The deck of a solar boat is a 4 mm formed plastic shell that must carry half a metre of water, 5 kPa. This frame supports it from inside at one station, between neighbours about 210 mm ahead and astern. With the datum on the centre line at the roof's inner face, the roof is flat across. The inner sides lean in at 14 degrees: 326 mm from the centre line at roof level, 364 mm at 149 mm below. Further down they curve out into a flange. The corners between roof and sides have an inner radius of about 19 mm. The payload hold lies below, so depth costs headroom. The air is damp, and the plastic grows in the sun. One per boat makes 12 a year.

Each frame supports a strip of roof 211 mm wide, which at 5 kPa is 1.06 N per mm. Without it the skin's span would double, and its bending stress would rise fourfold.

It is cut from 6 mm marine plywood: stiff for its weight, easy to bond and flat, so a laser cuts it without tooling. Varnish keeps damp out of the edges. A 1 mm bed of elastic polyurethane adhesive holds it to roof and sides, and gives as the plastic grows. A frame that touched the shell would leave that bed no room, so its outer edges lie 1 mm in from roof and sides. The inner edges move in with them, so that beam and legs keep their widths; this costs the hold 1 mm of headroom.

The beam is 45 mm deep. On free ends alone it would see 56 N m / 2025 mm³ = 28 MPa, so it does not stand on free ends. Legs 30 mm wide run down both sides to where the curve begins, and a 60 mm radius joins them to the beam. They turn it into a portal that also keeps the sides from spreading, while the middle of the hold stays open.

The outer corners are rounded to 22 mm, more than the shell's own radius, so the frame seats on roof and sides and not in the corner.

CAD program (OpenSCAD, mm):

```openscad
// Deck beam D. X runs across the boat from its centre line, Y up from the underside of the keel, and Z through the plywood.
// The roof's inner face, the brief's datum, lies at Y = 744.1.

$fn = 180;
eps = 0.01;

WALL = 4;
SEAM_Z = 560;
GASKET_GAP = 12;
RAIL_H = 19;
RAIL_W = 46;
ROOT_R = 10;
DECK_FOOT = SEAM_Z + GASKET_GAP / 2;
DECK_RAIL = DECK_FOOT + RAIL_H;
SHEER = [[170, 38], [700, 23], [1920, 10], [4400, 4.5], [13000, -2]];
CROWN_Z = 614;
CROWN_HEADING = 13;
CROWN = [[4700, 3.15], [27500, -3.5]];
SIDE_LEAN = 14;
DECK_EDGE_R = 22;
THIN_PLY = 6;
BED = 1;  // elastic adhesive between the frame and the shell's roof and sides
BEAM_X = [400, 812, 1030, 1240, 1675, 1890, 2130, 2535, 2735, 2940];
BEAM_H = 45;
BEAM_KNEE = 30;
KNEE_R = 60;

// Height and heading of a fair line at x; it runs straight on after its last arc.
function along(start, heading, arcs, x, i = 0) =
    i == len(arcs)
        ? [start[1] + (x - start[0]) * tan(heading), heading]
        : let (
            to = arcs[i][1],
            r = sign(to - heading) * arcs[i][0],
            centre = start + r * [-sin(heading), cos(heading)],
            end = centre + r * [sin(to), -cos(to)]
        )
        x <= end[0]
            ? let (a = asin((x - centre[0]) / r)) [centre[1] - r * cos(a), a]
            : along(end, to, arcs, x, i + 1);

function sheer(x, inset = 0) =
    along([inset, 0], 90, [for (arc = SHEER) [arc[0] - inset, arc[1]]], x);

function crown(x) = along([0, CROWN_Z], CROWN_HEADING, CROWN, x);

x = BEAM_X[3];
thick = THIN_PLY;
depth = BEAM_H;
knee = BEAM_KNEE;

faces = [x, x + thick];
foot = DECK_RAIL + ROOT_R;
lean = SIDE_LEAN;
top = min([for (at = faces) let (c = crown(at)) c[0] - (WALL + BED) / cos(c[1])]);

// Half the frame's width at height z, inside the shell's leaning sides.
function half_width(z) =
    min([for (at = faces)
        sheer(at, RAIL_W + (z - DECK_RAIL) * tan(lean) + (WALL + BED) / cos(lean))[0]]);

half = half_width(foot);
shoulder = half_width(top);
side = atan2(top - foot, half - shoulder);

// Trapezoid with rounded top corners; its sides run on below the foot by "below".
module outline(across, down, radius, below = 0) {
    base = half - across + below / tan(side);
    cx = half - across - (top - down - foot) / tan(side) - radius * tan(side / 2);
    cy = top - down - radius;
    steps = ceil($fn * side / 360);
    polygon(concat(
        [[-base, foot - below], [base, foot - below]],
        [for (i = [0:steps]) let (a = 90 - side + side * i / steps)
            [cx + radius * cos(a), cy + radius * sin(a)]],
        [for (i = [0:steps]) let (a = 90 + side * i / steps)
            [-cx + radius * cos(a), cy + radius * sin(a)]]
    ));
}

linear_extrude(height = thick)
    difference() {
        outline(0, 0, DECK_EDGE_R);
        outline(knee, depth, min(KNEE_R, top - depth - foot), eps);
    }
```
